Each leg of our travelling gantry is a 350 mm square hollow steel column with 12 mm walls on a flat truck plate, 40 mm thick and 520 mm wide. Measure everything from the foot of the column's front face, on the centreline.

The truck plate runs 785 mm forward. Under it, at 685 mm, sits the front guide block, which pushes up with about 25 kN when the loaded robot arm reaches out near this leg. Its screw heads begin at 647 mm. Please brace column and truck against each other so that the plate bends less than 0.1 mm at the block.

A gearbox stands 75 mm to one side, between 315 and 460 mm forward. On the column's face, a stop button's box begins 1,116 mm up. The hall is wet and full of scale. We build ten legs a year.

The truck plate is the soft member. Unbraced, 685 mm of it would bend 25,000 x 685³ / (3 x 210,000 x 2.77 million) = 4.6 mm. The brace therefore has to reach close to the block.

I make it of two plates of 20 mm S355, an upright and a cross rib on top, laser-cut and welded to each other, to column and truck. The upright runs 560 mm forward, which leaves 125 mm of free plate that bends about 0.03 mm; the braced length's share is to be measured. It ends well short of the screw heads. It rises 900 mm, and the rib on it ends 196 mm below the stop button. At 20 mm thick on the centreline it stands 65 mm clear of the gearbox; the rib ends 165 mm behind the gearbox.

Without the rib, the upright misses the 0.1 mm, because it meets the column in the middle of a 12 mm wall, which gives. Even with its edges clamped 338 mm apart, each mm of the wall's height resists with only 192 x 210,000 x 144 / 338³ = 150 N/mm. The brace then tilts by 3 x 25,000 x 685 / (150 x 900³) = 0.00047, and the block rises about 0.3 mm from this alone. So the rib, 350 mm wide and 150 mm deep, lies flat on the upright's upper tip, is welded to it and across the column's face, and carries the push of 19 kN to the side walls, bending about 0.02 mm. Free plate and rib together leave about 0.05 mm of the 0.1 mm for the braced length. The rib's front corners are rounded, since people reach over it to the stop button.

The long edge slopes, since the bending moment falls off toward both tips. The front tip ends 30 mm blunt, because a feathered point would burn away in welding. The upper tip is 150 mm long, so that the push enters the rib over its full depth and not through 30 mm of weld. A 25 mm nip at the inner corner clears the weld round the column's foot. Paint follows after welding.

CAD program (FreeCAD, mm):

```python
"""Column gusset: x runs forward and y up from the foot of the column's front face; the centreline is at z = 10."""

import FreeCAD as App
import Part
from FreeCAD import Vector

PLATE, COLUMN = 20, 350
RIB = 150  # depth of the cross rib


def make_column_gusset():
    points = [(25, 0), (560, 0), (560, 30), (RIB, 900), (0, 900), (0, 25)]
    outline = Part.makePolygon([Vector(x, y, 0) for x, y in points + points[:1]])
    plate = Part.Face(outline).extrude(Vector(0, 0, PLATE))

    low = (PLATE - COLUMN) / 2
    rib = Part.makeBox(RIB, PLATE, COLUMN, Vector(0, 900, low))  # carries the push to the column's side walls
    corners = [e for e in rib.Edges if e.CenterOfMass.x > RIB - 0.01 and abs(e.Length - PLATE) < 0.01]
    rib = rib.makeFillet(20, corners)

    return plate.fuse(rib).removeSplitter()


result = make_column_gusset()
Part.show(result)
```
